This is the top of a robot station's welded base. Pedestal, cabinet and air receiver are all fixed to it from above. Datum: the arm's vertical axis, x towards the operator, y across.

- Base frame below: x −500 to 1232 mm, y ±420 mm; only its rear beam, which is 180 mm wide (x −500 to −320), runs on beyond that. Two cross members of 120 mm width lie under the pedestal, centred at x ±90.
- Pedestal: eight M10 screws at x ±175, y ±55 and ±140; up to 1.5 kN pull on each.
- Cabinet: M6 screws at x −380, 120, 620 and 1080, y ±183.
- Receiver: M6 screws at x −430 and −240, y −95 and 135.
- Two sensor leads go down at x 396, y 0, through a grommet for a 30 mm hole.
- The underside is only 220 mm above the floor and can't be reached once the station stands.
- Hands touch the rim. 200 a year.

Nobody can hold a nut under the base, so every screw needs its thread in the plate itself. That sets the thickness: 10 mm gives the M10 screws one full diameter of thread for their 1.5 kN, and the M6 screws more than enough.

The plate covers the frame's rectangle, 1732 × 840 mm with 10 mm corners, and so ties rails, beams and cross members together when it is welded on. The pedestal's screws at x ±175 fall 25 mm outside the cross members, which end at x ±150.

S235 plate is laser-cut. Welding pulls a plate of this length, so the threaded holes are drilled and tapped afterwards, in their true places to each other. Six of the M6 holes, at x −430, −380 and 120, lie over the rear beam or a cross member. A tap needs about three pitches, 3 mm, beyond the thread to run out, and holes that ended on the tube would leave it none. So there the 5 mm drill goes on through the tube's upper wall, 6 mm in the rear beam and 5 mm in the cross member, and the tap follows it. The frame's designer is asked to show these holes on the drawing of the welded base: four in the rear beam, two in the cross member. A 30 mm hole takes the grommet. The rim is broken by 0.4 mm on both faces for the hands that meet it, and the base is then powder-coated.

The part in CadQuery (millimetres):

```python
"""Deck. The origin is the middle of the plate's underside, 366 mm in front of the arm's axis (DECK_X)."""

import cadquery as cq

EDGE_BREAK = 0.4  # on the cut edges that a hand meets
BASE_REAR = -500
BASE_LENGTH = 1732
BASE_WIDTH = 840
DECK_T = 10
DECK_CORNER = 10
TUBE = 120
BEAM_WIDTH = 180
PALLET_X = BASE_REAR + BEAM_WIDTH  # the pallets are pushed against this face
RAIL_LENGTH = BASE_LENGTH - BEAM_WIDTH - TUBE
RAIL_X = PALLET_X + RAIL_LENGTH / 2
DECK_WAY = 30
HALF_WIDTH = 215
WALL_SCREWS_X, WALL_SCREW_Y = (-380, 120, 620, 1080), HALF_WIDTH - 32
RECEIVER = dict(at=(-335, 20), screws=(95, 115))  # on the deck
SOLE_THREAD = 10
SOLE_BOLTS = [(x, y) for x in (-175, 175) for y in (-140, -55, 55, 140)]


def corners(x, y):
    return [(x, y), (-x, y), (-x, -y), (x, -y)]


DECK_X = BASE_REAR + BASE_LENGTH / 2
WALL_SCREWS = [(x, side * WALL_SCREW_Y) for side in (-1, 1) for x in WALL_SCREWS_X]
RECEIVER_SCREWS = [(RECEIVER["at"][0] + x, RECEIVER["at"][1] + y) for x, y in corners(*RECEIVER["screws"])]

dressed = True

part = (
    cq.Workplane("XY")
    .rect(BASE_LENGTH, BASE_WIDTH)
    .extrude(DECK_T)
    .edges("|Z")
    .fillet(DECK_CORNER)
)
if dressed:
    part = part.faces("|Z").edges().chamfer(EDGE_BREAK)

result = (
    part.faces(">Z")
    .workplane(origin=(-DECK_X, 0, DECK_T))
    .pushPoints(SOLE_BOLTS)
    .hole(SOLE_THREAD)
    .pushPoints(WALL_SCREWS + RECEIVER_SCREWS)
    .hole(6)  # over a tube, drill and tap go on through its upper wall
    .pushPoints([(RAIL_X, 0)])
    .hole(DECK_WAY)
)
```
